In an ophthalmoscope's filter changer a finger slide must drive a filter rack twice as far in the opposite direction, and this gear links them. It turns on a fixed 1.5 mm steel pin standing in a flat bed. Slide and rack run on opposite sides of the pin with straight teeth of module 0.5 and 20° pressure angle. The slide's pitch line is 2.25 mm from the pin's axis, its teeth 2.1 to 3.85 mm above the bed; the rack's is 4 mm away, its teeth 0.1 to 1.9 mm above it. A cover plate lies 3.85 mm above the bed. The rack has a dot level with the pin in mid-stroke, to which the gear must be timed. If the rack jams, the finger can put 5 N on the slide's teeth. No lubricant is allowed. 40,000 are needed each year.

Dry running on a steel pin suits acetal, and one moulding keeps the two rows of teeth in step. Both rows lie in the same half of the mould.

The ratio of two comes from 16 teeth on an 8 mm pitch circle for the rack and 8 teeth on a 4 mm circle for the slide. Each row is 1.8 mm wide, so the gear is 3.6 mm high and stays under the cover plate.

Eight plain teeth would be undercut. The pinion's teeth are therefore shifted outward by 0.25 mm, which matches the slide's 2.25 mm pitch line and leaves 0.8 mm between root and bore. At 5 N on a tooth 1.0 mm high, 0.8 mm thick at the root and 1.6 mm in mesh, the bending stress is about 30 MPa, roughly half of acetal's strength.

The bore is 1.6 mm. A 0.5 mm dimple beside the pinion is the timing mark.

CAD program (FreeCAD, mm):

```python
"""Stepped gear. Its underside is z = 0, drawn 0.1 mm above the bed; the pin's axis is z."""

import FreeCAD as App
import Part
from FreeCAD import Vector
from math import acos, cos, pi, radians, sin, tan

PLAY = 0.1
MODULE, PRESSURE, BACKLASH = 0.5, radians(20), 0.03
PINION, PINION_SHIFT, GEAR_TEETH = 8, 0.5, 16
GEAR_FACE = 1.8
GEAR_PIN_D = 1.5
MARK_D, MARK_R = 0.5, 3  # timing marks on gear and rack, which face each other with the slider in the middle


def involute(teeth, shift, addendum):
    """A spur gear, with a gap on each axis."""
    r = MODULE * teeth / 2
    base, root, tip = r * cos(PRESSURE), r - MODULE * (1.25 - shift), r + MODULE * addendum
    inv = lambda a: tan(a) - a
    half = lambda q: (pi / 2 + 2 * shift * tan(PRESSURE) - BACKLASH / MODULE) / teeth + inv(PRESSURE) - inv(acos(min(base / q, 1)))
    flank = [Vector(q * cos(half(q)), q * sin(half(q)), 0) for q in (root - 0.1, *(base + (tip - base) * (k / 4) ** 1.5 for k in range(5)))]
    mirrored = [Vector(p.x, -p.y, 0) for p in reversed(flank)]
    left, right = Part.BSplineCurve(), Part.BSplineCurve()
    left.interpolate(flank[1:])
    right.interpolate(mirrored[:-1])
    outline = Part.Wire([
        Part.makeLine(flank[0], flank[1]),
        left.toShape(),
        Part.makeLine(flank[-1], mirrored[0]),
        right.toShape(),
        Part.makeLine(mirrored[-2], mirrored[-1]),
        Part.makeLine(mirrored[-1], flank[0]),
    ])
    tooth = Part.Face(outline).extrude(Vector(0, 0, GEAR_FACE))
    gear = Part.makeCylinder(root, GEAR_FACE)
    gear = gear.multiFuse([tooth.rotated(Vector(0, 0, 0), Vector(0, 0, 1), i * 360 / teeth) for i in range(teeth)])
    return gear.removeSplitter().rotated(Vector(0, 0, 0), Vector(0, 0, 1), 180 / teeth)


mark = Part.makeCylinder(MARK_D / 2, MARK_D / 2, Vector(0, MARK_R, GEAR_FACE - MARK_D / 2))
hole = Part.makeCylinder((GEAR_PIN_D + PLAY) / 2, 2 * GEAR_FACE + 2, Vector(0, 0, -1))

gear = involute(GEAR_TEETH, 0, 1)
pinion = involute(PINION, PINION_SHIFT, 1.3).translated(Vector(0, 0, GEAR_FACE))
result = gear.fuse(pinion).cut(hole).cut(mark)
Part.show(result)
```
